A forklift's mast tilts on two 49.7 mm pins, which have 0.3 mm of play in their 50 mm holes, and this part holds the inner end of one pin while the truck's side rail holds the outer end. Measured from the pin's axis, a 100 × 100 mm steel block on the rail's inner face begins 80 mm toward the rear and is centred at pin height; it stands 38.1 mm proud of the rail and carries this part on its free face. The mast's 31.75 mm lug swings between rail and part, 2° forward and 5° back. The worst load on this end of the pin is 17 kN down together with 26 kN toward the rear. Indoor use, 200 a year.

The pin needs support on both sides of the lug, so this is a flat arm reaching forward from the block. I cut it from 15.88 mm S355 plate, 214 mm long and 84 mm high. At the block's edge the vertical load bends it with 17 kN × 80 mm, which is 73 MPa; the push toward the rear adds 19 MPa.

The outline stops 8 mm inside the block at top, bottom and rear, which leaves a ledge for a fillet weld. The front corners have 40 mm radii round the pin. The 50 mm hole is drilled after welding, in line with the rail's, because two holes drilled beforehand would be pulled out of line by the weld and the pin wouldn't enter.

The model, in FreeCAD:

```python
"""Pivot cheek. Holds the inner end of a pivot pin; it is drilled in line with the rail after welding.

The origin is on the floor under the middle of the truck's load axle, with x toward the rear, y across and z up;
the pin's axis is at x = -75, z = 330, and the rail's inner face at y = 340.
"""

import FreeCAD as App
import Part
from FreeCAD import Vector

Y = Vector(0, 1, 0)
PLATE_16 = 15.88
PLATE_38 = 38.1
RAIL_IN = 340
PIVOT = (-75, 330)
PIVOT_D = 50
PIVOT_BLOCK_X, PIVOT_BLOCK_H, PIVOT_CHEEK_OUT = (5, 105), 100, RAIL_IN - PLATE_38


def round_corners(shape, x, radius):
    """Rounds the edges along y that lie at x."""
    edges = [e for e in shape.Edges
             if abs(e.Length - PLATE_16) < 0.01 and abs(e.CenterOfMass.x - x) < 0.01]
    return shape.makeFillet(radius, edges)


(x, z), half, end = PIVOT, PIVOT_BLOCK_H / 2 - 8, PIVOT_BLOCK_X[1] - 8
cheek = Part.makeBox(end - (x - half), PLATE_16, 2 * half, Vector(x - half, PIVOT_CHEEK_OUT - PLATE_16, z - half))
cheek = round_corners(cheek, x - half, 40)
cheek = round_corners(cheek, end, 5)
cheek = cheek.cut(Part.makeCylinder(PIVOT_D / 2, PLATE_16, Vector(x, PIVOT_CHEEK_OUT, z), -Y))

result = cheek
Part.show(result)
```
